Each arm of our toy robot needs a fixed right-angle elbow between shoulder and forearm. Children take it apart by hand. Quantity: 200,000 a year, two a robot.

Datum: the arm's swing axis where it meets the shoulder block's face. Measure x back toward the shoulder, z along the forearm, y across.

- The shoulder block has a slide slot centred on the datum. The forearm has the same slot, centred at x = -9, z = 9, facing back toward the elbow. The forearm's runs along x. The shoulder block's runs along z on the right arm and along y on the left, and one elbow must serve both.
- Slot: a neck 7.6 mm wide and 2.2 mm deep, then a seat for a plate 12.8 mm square and 1.6 mm thick, 0.02 mm clear a side and tapering by 0.6°. Sprung ribs click behind a round pillar of 7.4 mm.
- Both neighbours are 17.6 mm wide.
- Worst load: the servo stalls with the fingertip blocked, 63 mm from the axis. That is 6.3 N there and 0.4 N m at the shoulder.

The elbow is two slide plates held at a right angle, so the work is in the corner between them. I mould it in ABS. It is stiff enough, and the plates must come out accurate without machining.

The forearm's pillar bears the most bending: 6.3 N x 54 mm = 0.34 N m. With a 7.4 mm outside and a 3.6 mm core, that is about 9 MPa, well within ABS. The cores also keep the pillars from sinking as they cool.

Behind the shoulder plate stands a web 18 mm high and 2.7 mm thick. From its upper half a block reaches 18 mm outward and carries the forearm. The block is hollow from below, with 1.5 mm walls. It is 17.6 mm wide, like its neighbours, and its outer corners are rounded by 3 mm.

The plates' edges taper by 0.6° from their middles, so they release from the mould and wedge into the slot from any of the four sides. The mould parts through both plates; slides core pillars and block.

CAD program (CadQuery, mm):

```python
"""Elbow. The arm axis is x; the forearm stands on its top."""

import math
import cadquery as cq

PITCH = 6
DRAFT = 0.6
PILLAR_D, PILLAR_H = 7.4, 2.2
PILLAR_CORE = 3.6
PLATE_W, PLATE_T = 12.8, 1.6
PLATE_TOP = PILLAR_H + PLATE_T
BLOCK = 17.6
WALL = 1.5
ARM_STEP = 3 * PITCH
ELBOW_WEB = 2.7


def polar(r, angle):
    return r * math.cos(math.radians(angle)), r * math.sin(math.radians(angle))


def slide_plate(core=0.1, root=-0.3):
    """The male half of a slide joint, on the face z = 0; it draws along y. Its pillar rises from root, and is cored down to core."""
    corner = math.sqrt(2) * PLATE_W / 2 * (1 - math.tan(math.radians(DRAFT)))  # all four edges taper from their middles, so it fits any way round
    edge = [p for angle in range(0, 360, 90) for p in (polar(PLATE_W / 2, angle), polar(corner, angle + 45))]
    outline = (
        cq.Workplane("XY")
        .polyline(edge)
        .close()
        .extrude(PLATE_TOP + 1)
        .edges("|Z")
        .filter(lambda e: abs(e.Center().x) > 1 and abs(e.Center().y) > 1)
        .fillet(1.2)
    )
    pillar = (
        cq.Workplane("XY", origin=(0, 0, root))
        .circle(PILLAR_D / 2)
        .extrude(PILLAR_H + PLATE_T / 2 - root)
    )
    bore = (
        cq.Workplane("XY", origin=(0, 0, core))
        .circle(PILLAR_CORE / 2)
        .extrude(PLATE_TOP - core)
    )
    return (
        cq.Workplane("XZ", origin=(0, 0, PILLAR_H + PLATE_T / 2))
        .rect(PLATE_W + 1, PLATE_T)
        .extrude((PLATE_W + 1) / 2, taper=DRAFT)
        .mirror("XZ", union=True)
        .intersect(outline)
        .union(pillar)
        .cut(bore)
    )


b, top = BLOCK / 2, ARM_STEP / 2

# the arm block and the web below it, drafted from the middle plane
arm = (
    cq.Sketch()
    .push([(-ARM_STEP / 2, top / 2)])
    .rect(ARM_STEP, top)
    .reset()
    .vertices("<X")
    .fillet(0.6)
    .reset()
    .vertices(">X and >Y")
    .fillet(1.6)
    .reset()
)
web = (
    cq.Sketch()
    .push([(-ELBOW_WEB / 2, -top / 4)])
    .rect(ELBOW_WEB, 1.5 * top)
    .reset()
    .vertices("<Y")
    .fillet(0.6)
    .reset()
)
elbow = (
    cq.Workplane("XZ")
    .placeSketch(arm)
    .extrude(b, taper=DRAFT)
    .union(cq.Workplane("XZ").placeSketch(web).extrude(b, taper=DRAFT))
    .mirror("XZ", union=True)
)

# rounded back corners
elbow = elbow.intersect(
    cq.Workplane("XY")
    .box(ARM_STEP + 1, BLOCK, 2 * BLOCK)
    .translate(((1 - ARM_STEP) / 2, 0, 0))
    .edges("|Z and <X")
    .fillet(3)
)

# the hollow, open below
x0, x1 = WALL - ARM_STEP, -ELBOW_WEB - 0.1
hollow = cq.Sketch().rect(x1 - x0, BLOCK - 2 * WALL).vertices().fillet(1.8).reset()
elbow = elbow.cut(
    cq.Workplane("XY", origin=((x0 + x1) / 2, 0, -0.2))
    .placeSketch(hollow)
    .extrude(top - WALL + 0.2, taper=DRAFT)
)

plate = slide_plate()
elbow = elbow.union(plate.rotate((0, 0, 0), (0, 1, 0), 90))
elbow = elbow.union(plate.translate((-ARM_STEP / 2, 0, ARM_STEP / 2)))

result = elbow
```
